The arm lifts a pipe crawler's camera. Datum: foot pin; distances run along the line to the top pin, 439 mm away.

Both pins are 8 mm and pass through blocks 40 mm wide: a slide at the foot, the camera's carrier at the top. Two cranks, centred 38 mm either side of the middle with slots 6.4 wide, take 6 mm pins at 185.5 mm, 20.5 below the line. Gas springs push at 129 mm, on the line, 26.5 mm off the middle. A 6 mm cable must be held along the arm. Levelling links run outside, from 45.5 mm.

Folded, the arm lies over a housing 42 mm wide that rises to 5 mm below the line, between 335 and 392 mm. About a degree past that place, two M3 buffer screws under the arm's walls, at 372 mm, must meet the cranks. If the camera jams, bending at the cranks reaches 17 N m. Sewage and knocks. 240 a year.

The housing under the folded arm settles the section: a channel, open below, that drops over it. I mill it from 6061, 82 mm wide and 20 high, with 6 mm walls and a 3 mm web on top. The web's underside is 7 mm above the pin line, so it clears the housing by 12 mm.

This section has a modulus of about 1,160 mm³ at its lower edge, so 17 N m makes 15 MPa. The width gives the stiffness against sideways knocks.

At each corner a boss holds a 15 mm long bush for the pin. The bosses stand 42.2 mm apart, which leaves room for a 1 mm bush flange on each side of the 40 mm blocks. Below each wall hangs a 6 mm lug for the crank, with wide fillets at its root. Its 8 mm hole holds a 6 mm long bush for the 6 mm pin. An M3 hole in each wall's lower edge takes a buffer screw. The spring studs sit in 6 mm holes in the walls, and two holes in the web take cable clips, so the lead runs sheltered inside the channel.

The model, in build123d:

```python
"""Arm. A channel, open below, with a boss at each corner and a lug under each wall.

The origin is the middle of the foot pin; x runs to the top pin, and y points up.
"""

import math
from copy import deepcopy
from build123d import *

ARM, ARM_HALF, ARM_WALL, ARM_HEIGHT, ARM_WEB, ARM_GAP, ARM_LUG = 439, 41, 6, 20, 3, 21.1, (185.5, -20.5)
SPRING_AT = 129
CLIP_X = -29
CLIPS_AT = (214, 315)
STOP_AT = 372
PITCH = {1.6: 0.35, 2: 0.4, 2.5: 0.45, 3: 0.5, 4: 0.7, 5: 0.8, 6: 1}
Y = Vector(0, 1, 0)
Z = Vector(0, 0, 1)
SIDES = (1, -1)
CUT = Mode.SUBTRACT


def at(point, way=Z, across=None):
    return Location(Plane(origin=point, x_dir=across, z_dir=way))


def outline(plane, corners):
    """A sketch through corners (u, v); a third number rounds that corner."""
    with BuildSketch(plane) as sketch:
        Polygon(*[c[:2] for c in corners], align=None)
        for corner in corners:
            if len(corner) > 2:
                fillet(sketch.vertices().sort_by_distance((*corner[:2], 0))[0], corner[2])
    return sketch.sketch


def rounded(u0, u1, v0, v1, radius):
    return [(u0, v0, radius), (u1, v0, radius), (u1, v1, radius), (u0, v1, radius)]


def prism(plane, corners, amount, mode=Mode.ADD):
    extrude(outline(plane, corners), amount, dir=plane.z_dir, mode=mode)


def spun(profile):
    """The solid that a profile of (radius, z) sweeps about z."""
    corners = [p for p, q in zip(profile, profile[1:] + profile[:1]) if math.dist(p, q) > 1e-6]
    return Solid.revolve(Face(Wire.make_polygon([(r, 0, z) for r, z in corners])), 360, Axis.Z)


def holes(points, way, steps, lead=0.0, point=180):
    """Stepped holes into a face that looks along way: (diameter, depth) from the mouth down, a lead-in, and the drill's point angle."""
    wall, above = [], 0
    for d, depth in steps:
        wall += [(d / 2, -above), (d / 2, -depth)]
        above = depth
    wall[:1] = [(wall[0][0] + lead, 0), (wall[0][0], -lead)]
    cutter = spun([(0, 0), *wall, (0, -above - wall[-1][0] * math.tan(math.radians(90 - point / 2)))])
    add([at(p, way) * deepcopy(cutter) for p in points], mode=CUT)


def tapped(points, way, size, depth):
    holes(points, way, [(size, depth), (size - PITCH[size], depth + 2.5 * PITCH[size])], point=140)


half, inside, (lug, drop) = ARM_HEIGHT / 2, ARM_HALF - ARM_WALL, ARM_LUG
with BuildPart() as arm:
    prism(Plane.XY.offset(-ARM_HALF), [(-8, -7.6, 7), (26, -half), (ARM - 26, -half), (ARM + 8, -7.6, 7), (ARM + 8, 7.6, 7), (ARM - 26, half), (26, half), (-8, 7.6, 7)], 2 * ARM_HALF)
    for z in (-ARM_HALF, inside):
        prism(Plane.XY.offset(z), [(lug - 30, 0), (lug - 30, -half), (lug - 22, -half, 8), (lug, drop - 13.5, 7), (lug + 22, -half, 8), (lug + 30, -half), (lug + 30, 0)], ARM_WALL)
    prism(Plane.XZ.offset(ARM_WEB - half), rounded(10, ARM - 10, -inside, inside, 5.5), ARM_HEIGHT, CUT)
    for end in (0, ARM):
        prism(Plane.XZ.offset(-ARM_HEIGHT), rounded(end - 26, end + 26, -ARM_GAP, ARM_GAP, 5.5), 2 * ARM_HEIGHT, CUT)
    for s in SIDES:
        holes([(end, 0, s * ARM_HALF) for end in (0, ARM)], s * Z, [(10, ARM_HALF - ARM_GAP)], lead=0.4)
        holes([(lug, drop, s * ARM_HALF)], s * Z, [(8, ARM_WALL)], lead=0.3)
        holes([(SPRING_AT, 0, s * ARM_HALF)], s * Z, [(6, ARM_WALL)])
    tapped([(STOP_AT, -half, s * (ARM_HALF - ARM_WALL / 2)) for s in SIDES], -Y, 3, 6)
    holes([(x, half, -CLIP_X - 8) for x in CLIPS_AT], Y, [(3, ARM_WEB)])

result = arm.part
```
